Please design the cover for the belt room in one cheek of a robot's wrist fork. It keeps hose water and fingers out, and comes off to change the belt. Origin on the wrist axis, x toward the elbow, z up, in mm.

The cheek's flat rim is 10 wide, but only 7 across the square end and at the lower edge near x = 57. Its outer edge is a half circle of radius 58 in front, then passes z = ±53 at x = 52 and ±57 at x = 122, and ends square at x = 170. M4 threads in the rim: (−53, 0), (−22.4, ±48), (24, ±51), (88, ±50), (150, ±52). A 5 mm gauge pin must pass at (−49.8, −18.1). The highest screw head inside ends 2.8 below the rim. Outside, keep within 10 of the rim, as the hand enters machine windows. It rides 1.4 m from the shoulder, so weight counts. 400 a year.

Nothing inside stands above the rim, so the cover can be a flat sheet, cut by laser to the rim's outline. It needs no tool and no forming.

I take 3 mm 5052 aluminium, which resists coolant when painted. The area is about 24,000 mm², so it weighs 0.2 kg; the same sheet in steel would be nearly three times that at the end of the arm. With screw heads it stands about 5 mm outside the rim.

The nine screws are about 65 mm apart or less, except for 104 mm across the square end, and the 3 mm sheet presses a bead of sealant between them. Their holes are 4.5 mm. The gauge pin's hole is 5.5, so that the pin is guided by the reamed holes behind and not by the sheet.

CAD program (FreeCAD, mm):

```python
"""Far cover, drawn flat: its inner face lies on z = 0, and y points down on the robot, so y here is -z in the brief."""

import math
import FreeCAD as App
import Part
from FreeCAD import Vector

CLEAR = {3: 3.4, 4: 4.5, 5: 5.5, 6: 6.6, 8: 9, 10: 11}  # ISO 273 medium
ZERO_PIN = 5  # a gauge pin or blade of this size drops across each joint at its zero


def polar(r, angle):
    return r * math.cos(math.radians(angle)), r * math.sin(math.radians(angle))


CHEEK_ROUND, CHEEK_ROWS, CHEEK_BACK = 58, [(52, 53), (122, 57)], 170  # rows: station, half height
FAR_SCREWS = [polar(CHEEK_ROUND - 5, a) for a in (115, 180, 245)] + [(x, side * z) for x, z in ((24, 51), (88, 50), (150, 52)) for side in (-1, 1)]
J5_ZERO_AT = polar(CHEEK_ROUND - 5, 160)


def cheek_outline():
    r, high, end = CHEEK_ROUND, CHEEK_ROWS[-1][1], CHEEK_BACK
    corner = 1.5
    mid = corner * (1 - math.sqrt(0.5))
    edges = [Part.Arc(Vector(0, r, 0), Vector(-r, 0, 0), Vector(0, -r, 0)).toShape()]
    for side in (-1, 1):
        points = [Vector(0, side * r, 0)] + [Vector(x, side * z, 0) for x, z in CHEEK_ROWS]
        edge = Part.BSplineCurve()
        edge.interpolate(Points=points, InitialTangent=Vector(1, 0, 0), FinalTangent=Vector(1, 0, 0))
        edges.append(edge.toShape())
        edges.append(Part.LineSegment(points[-1], Vector(end - corner, side * high, 0)).toShape())
        edges.append(Part.Arc(
            Vector(end - corner, side * high, 0),
            Vector(end - mid, side * (high - mid), 0),
            Vector(end, side * (high - corner), 0),
        ).toShape())
    edges.append(Part.LineSegment(Vector(end, high - corner, 0), Vector(end, corner - high, 0)).toShape())
    return Part.Face(Part.Wire(Part.sortEdges(edges)[0]))


FAR_COVER_THICK = 3

outline = cheek_outline()
cover = outline.extrude(Vector(0, 0, FAR_COVER_THICK))
holes = [Part.makeCylinder(CLEAR[4] / 2, FAR_COVER_THICK + 2, Vector(x, y, -1)) for x, y in FAR_SCREWS]
holes.append(Part.makeCylinder(CLEAR[ZERO_PIN] / 2, FAR_COVER_THICK + 2, Vector(*J5_ZERO_AT, -1)))

result = cover.cut(holes)
Part.show(result)
```
